Please design the joint between a drone's frame and the top of one landing leg. The datum is the point on the underside of the frame plate above the leg's axis; x runs outward from the craft's centre.

Four M4 clamp screws come down through the plate at x ±23, y ±23.5 and end 8 mm below it. They hold an arm's two clamps above, and need something to pull on. The leg is a vertical tube of 20 mm outside diameter, with a cross hole for an M5 bolt along y, 25 mm below the plate. It must come off for repair.

In a hard landing the tube pushes up with 390 N and bends the joint with 79 N·m. A cover's flange under the plate begins at x = 33. Mud, spray and rinsing are normal. Each craft has four legs, so we need 600 a year.

The clamp screws already pass through the plate here, so the socket serves as their nut. Its flange is 57 × 58 mm and 8 mm thick, tapped M4 at the four places. That uses the whole 8 mm of screw below the plate, two diameters of thread, and ends 4.5 mm short of the cover's flange.

A 27 mm boss reaches 40 mm down, with a 20.2 mm bore for the tube. The tube bottoms on the flange, so the landing force goes straight into the plate and the cross bolt only keeps the leg in. If the boss took all 79 N·m at its root, it would see 60 MPa, which is low for 6061-T6.

I mill it from solid in two setups and anodise it against spray. The chamfered mouth helps the tube in.

The part in build123d (millimetres):

```python
"""Leg socket. Tapped for an arm's four clamp screws; z runs down from the lower plate. The cross bolt lies along y."""

from build123d import *

ARM_Z = 610  # height of the arm axes
CLEAR = {3: 3.4, 4: 4.5, 5: 5.5, 6: 6.6}  # clearance holes
LEAD_IN = 0.5
PLATE_T = 3
PLATE_GAP = 50
LOWER_Z = ARM_Z - PLATE_GAP / 2 - PLATE_T
SKID_D = 20
CLAMP_R = (150, 196)
CLAMP_BOLT_Y = 23.5
SADDLE_W = 58
LEG_R = sum(CLAMP_R) / 2
SOCKET_FLANGE, SOCKET_D, SOCKET_H, SOCKET_CORNER = 8, 27, 40, 5
LEG_BOLT_Z = LOWER_Z - 25
SOCKET_L = CLAMP_R[1] - CLAMP_R[0] + 2 * SOCKET_CORNER + 1
SOCKET_BORE = SKID_D + 0.2
SOCKET_BOLTS = [(r - LEG_R, s * CLAMP_BOLT_Y) for r in CLAMP_R for s in (-1, 1)]


def socket_outline():
    with BuildSketch() as flange:
        RectangleRounded(SOCKET_L, SADDLE_W, SOCKET_CORNER)
    return flange.sketch


with BuildPart() as socket:
    extrude(socket_outline(), amount=SOCKET_FLANGE)
    Cylinder(SOCKET_D / 2, SOCKET_H, align=(Align.CENTER, Align.CENTER, Align.MIN))
    with Locations((0, 0, SOCKET_H)):
        Hole(SOCKET_BORE / 2, SOCKET_H - SOCKET_FLANGE)
    chamfer(socket.edges().group_by(Axis.Z)[-1], LEAD_IN)
    with Locations(*SOCKET_BOLTS):
        Cylinder(4 / 2, 2 * SOCKET_H, mode=Mode.SUBTRACT)
    with Locations((0, 0, LOWER_Z - LEG_BOLT_Z)):
        Cylinder(CLEAR[5] / 2, 2 * SOCKET_D, rotation=(90, 0, 0), mode=Mode.SUBTRACT)

result = socket.part
```
